- Seals a square connector flange to a painted aluminium casting on a motor that is hosed down (IP65).
- Datum: the connector's axis. Its flange is 50.8 square, with M3 screws at 19.85 from both centre lines; the body behind it is 40 across.
- The flange rests on four bare corner pads, which leave a gap of 0.8 mm everywhere else. Each pad fills its corner beyond 17.15 from both centre lines, rounded at 2.7 about its screw.
- The casting is open in the middle: 44 round on one seat, 45.5 square with filled corners on the other.
- Oil mist is likely.
- 40,000 a year, two to a motor.

The pads fix the gap, so the thickness sets the squeeze: 1 mm of nitrile in 0.8 mm is 20%, enough for a flat seal and little work for four M3 screws. Nitrile stands the oil.

The outline is the flange's square with its corners notched 0.2 clear of the pads. The screws are then outside the seal, and their holes need no sealing. A 43 mm hole clears the connector's 40 mm body and leaves a band at least 3.6 wide, of which over 2 mm bears on the casting even at the squarer opening. The flat shape is cut from sheet with a steel-rule die, and the notches' outer corners are rounded by 0.5.

The part in CadQuery (millimetres):

```python
"""Receptacle gasket."""

import cadquery as cq

GASKET_T = 1
SHELL_FLANGE = 50.8
SHELL_HOLES = 39.7
SHELL_PAD_R = 2.7  # the flange is screwed down on four bare pads, which earth it and set the gasket's squeeze
SHELL_HOLE_D = 43
SHELL_SCREWS = [(x * SHELL_HOLES / 2, y * SHELL_HOLES / 2) for x, y in ((1, 1), (-1, 1), (-1, -1), (1, -1))]


def shell_pads(height, play=0.0):
    """The four corners on which a receptacle's flange stands, each round its screw."""
    side = SHELL_HOLES / 2 + 2 * (SHELL_PAD_R + play)
    return (
        cq.Workplane("XY")
        .pushPoints([(x * 1.5, y * 1.5) for x, y in SHELL_SCREWS])
        .rect(side, side)
        .extrude(height)
        .edges("|Z")
        .fillet(SHELL_PAD_R + play)
    )


def make_receptacle_gasket():
    """It seals inside the four pads, so the screws stay outside the seal."""
    return (
        cq.Workplane("XY")
        .rect(SHELL_FLANGE, SHELL_FLANGE)
        .extrude(GASKET_T)
        .cut(shell_pads(GASKET_T, 0.2))
        .edges("|Z")
        .filter(lambda e: max(abs(e.Center().x), abs(e.Center().y)) > SHELL_FLANGE / 2 - 0.01)
        .fillet(0.5)
        .faces(">Z")
        .workplane(origin=(0, 0, GASKET_T))
        .hole(SHELL_HOLE_D)
    )


result = make_receptacle_gasket()
```
